- Six of these keep two batteries in place on a robot's chassis plate; 600 a year.
- Battery: 5.9 kg, 167 mm high, upright walls. The wall stands 0.5 mm from the part.
- Datum: the part's face towards the battery, and the plate's top.
- Plate: 6.35 mm aluminium with two M5 threads, 15 apart, 16 from the datum face. Nothing can be reached from below.
- Beside the batteries, the part stands between two strap slots with 37 mm between them.
- Behind them, its face lies 245 mm behind the robot's axis, centred 38.5 mm off the centreline. The plate ends at radius 276.
- Ahead of them, the plate ends 25 mm from the datum face, at the well of a motor that moves up and down.
- The rear ones come off whenever a battery is exchanged, with the skirt in place behind them.
- Straps hold the batteries down.
- Load: if the robot is tipped on its side, both batteries lean on one part with 116 N.

With straps taking the lift, the clip only has to stop sliding. A plain angle does that: 3.04 mm mild steel, laser-cut, bent once and zinc-plated.

The foot points away from the battery, so both screws are driven from above and a rear clip comes off without moving the battery. It is 24 mm long. At the rear its corners then lie 274 mm from the robot's axis, just inside the plate's 276. Ahead of the batteries the foot ends 1 mm short of the motor's well.

The width is 30 mm, which leaves 3.5 mm to each strap slot at the sides and room for two screw heads. Two screws also keep the clip from turning.

The leg is 26 mm high and bears on the battery's wall above the bend. With 116 N at its top edge, the weakest section is the foot across its two holes. It sees 116 × 24.5 / 29.3 = 97 MPa, less than half of yield. The free corners are rounded by 3 mm, because hands and battery cases pass them.

The model, in CadQuery:

```python
"""Battery clip."""

import cadquery as cq

CLEARANCE = {2.9: 3.2, 3: 3.4, 4: 4.5, 4.2: 4.5, 5: 5.5, 6: 6.6, 8: 9}  # holes for screws
MEDIUM = 3.04
CLIP_W = 30
CLIP_FOOT = 24
CLIP_H = 26
CLIP_HOLES = [(-7.5, 16), (7.5, 16)]

clip = (
    cq.Workplane("YZ")
    .moveTo(CLIP_FOOT, 0)
    .lineTo(2 * MEDIUM, 0)
    .tangentArcPoint((0, 2 * MEDIUM), relative=False)
    .lineTo(0, CLIP_H)
    .lineTo(MEDIUM, CLIP_H)
    .lineTo(MEDIUM, 2 * MEDIUM)
    .tangentArcPoint((2 * MEDIUM, MEDIUM), relative=False)
    .lineTo(CLIP_FOOT, MEDIUM)
    .close()
    .extrude(CLIP_W / 2, both=True)
    .edges("(|Y and >Z) or (|Z and >Y)")
    .fillet(3)
)

holes = cq.Workplane("XY").pushPoints(CLIP_HOLES).circle(CLEARANCE[5] / 2).extrude(MEDIUM)

result = clip.cut(holes)
```
